This is the rotating part of a 120 x 30 mm cooling fan, up to 3,000 rpm, running day and night. It should drive about 22 l/s against 40 Pa.

z runs with the air from the frame's middle plane. The bore's narrowest radius is 57.5. The inlet face is at z = -15, and fixed struts and a motor dish of 22 mm radius begin at z = 10.6. The part sits on the motor's steel cup, 39 across, closed at z = -10 and open at z = 2. The motor delivers 13 mN·m at most and turns anticlockwise, seen from the inlet. Cup and impeller are joined before they go into the bearings, and they must run true enough to balance. Flame class UL 94 V-0. Quantity: 20,000 a year.

At 20,000 a year this is a moulding, in PBT-GF30 V0 for stiffness and flame class. Seven blades reach a 56.5 radius, which leaves 1 mm to the bore. They twist from about 40° at 26 mm radius to 21° at the tip, since the blade moves faster further out.

Seen along the axis, the blades don't overlap: each spans about 44° of the 51° pitch. So the mould opens straight, without slides, and the halves shut on faces sloped by 4°.

The hub is a cup with its nose at z = -12 and its rim at 9.5, 1.1 short of the dish. Inside, seven crush ribs press on the motor's cup by 0.04 and centre it. The 0.08 gap between them takes glue, which helps to carry the torque. The pair is balanced after gluing. Flow and pressure are still to be tested.

CAD program (CadQuery, mm):

```python
"""Impeller. A cup with seven blades."""

from math import radians, tan
import cadquery as cq

FAN_T = 30
WALL = 2
CUP_D = 39
CUP_Z = -10
CUP_L = 12
GLUE_GAP = 0.08
HUB_R, HUB_RIM, HUB_DRAFT, TIP_R = 21.8, 9.5, 0.7, 56.5
GRIP_D = 1.6
GRIP = 0.04
BLADES, NOSE_Z, TAIL_Z, TAIL_T, SHUT_OFF = 7, -9, 7, 1, 4
AEROFOILS = [(15, -2, 11.5, 3.5, 3.2), (26, -3, 18.5, 4, 2.6), (37, -6.5, 22, 4.5, 2.1), (48, -15, 22, 5.5, 1.8), (59, -31, 18, 7.5, 1.6)]


def slope(height, angle):
    return height * tan(radians(angle))


def turned(*profile):
    """The solid of revolution about z of a profile of (r, z)."""
    return cq.Workplane("XZ").polyline(profile).close().revolve(360, (0, 0, 0), (0, 1, 0))


def grips(d, count, z, length):
    """Crush ribs round a seat for the diameter d."""
    return (
        cq.Workplane("XY")
        .workplane(offset=z)
        .polarArray((d + GRIP_D) / 2 - GRIP, 0, 360, count)
        .circle(GRIP_D / 2)
        .extrude(length)
    )


def blade_body():
    """A cambered blade with a round nose and a thin tail, swept forward."""
    sections = []
    for x, nose, tail, camber, thick in AEROFOILS:
        swell = 0.6 * thick
        middle, height = (nose + tail) / 2, (NOSE_Z + TAIL_Z) / 2 - camber
        section = (
            cq.Workplane("YZ")
            .workplane(offset=x)
            .bezier([(tail, TAIL_Z + TAIL_T / 2), (middle, height + swell), (nose, NOSE_Z + swell), (nose, NOSE_Z)])
            .bezier([(nose, NOSE_Z), (nose, NOSE_Z - swell), (middle, height - swell), (tail, TAIL_Z - TAIL_T / 2)])
            .close()
        )
        sections.append(section.val())
    blade = cq.Workplane(obj=cq.Solid.makeLoft(sections))
    return blade.intersect(cq.Workplane("XY").cylinder(FAN_T, TIP_R))


def blade_lee():
    """What lies downstream of a blade's mean line. Its sides slope, since the mould's halves shut on them."""
    top, land = HUB_RIM + 1, 0.4
    sections = []
    for x, nose, tail, camber, _ in AEROFOILS:
        mean = [
            (nose - land, NOSE_Z),
            (nose, NOSE_Z + land / 2),
            ((nose + tail) / 2, (NOSE_Z + TAIL_Z) / 2 - camber),
            (tail + land, TAIL_Z + land),
        ]
        section = (
            cq.Workplane("YZ")
            .workplane(offset=x)
            .bezier(mean)
            .lineTo(tail + land + slope(top - TAIL_Z, SHUT_OFF), top)
            .lineTo(nose - land - slope(top - NOSE_Z, SHUT_OFF), top)
            .close()
        )
        sections.append(section.val())
    return cq.Workplane(obj=cq.Solid.makeLoft(sections))


def hub_body():
    nose, rim = CUP_Z - WALL, HUB_R - 0.05
    hub = turned((0, nose), (rim - slope(HUB_RIM - nose, HUB_DRAFT), nose), (rim, HUB_RIM), (0, HUB_RIM))
    return hub.faces("<Z").edges().fillet(WALL)


def hub_lee():
    """In the lee of a blade, the hub is drafted the other way."""
    return turned((0, CUP_Z), (HUB_R + slope(HUB_RIM - CUP_Z, HUB_DRAFT), CUP_Z), (HUB_R, HUB_RIM), (0, HUB_RIM))


def hub_room():
    """The inside of the hub: the motor's cup is pressed between ribs down to its floor, with glue in the gaps."""
    r = CUP_D / 2 + GLUE_GAP
    room = turned((0, CUP_Z), (r, CUP_Z), (r + slope(HUB_RIM - CUP_Z, HUB_DRAFT), HUB_RIM), (0, HUB_RIM))
    return room.cut(grips(CUP_D, BLADES, CUP_Z, CUP_L))


blade = blade_body().union(blade_lee().intersect(hub_lee()))
blades = cq.Workplane("XY").polarArray(0, 0, 360, BLADES).eachpoint(lambda loc: blade.val().moved(loc))
impeller = hub_body().union(blades).cut(hub_room())

result = impeller
```
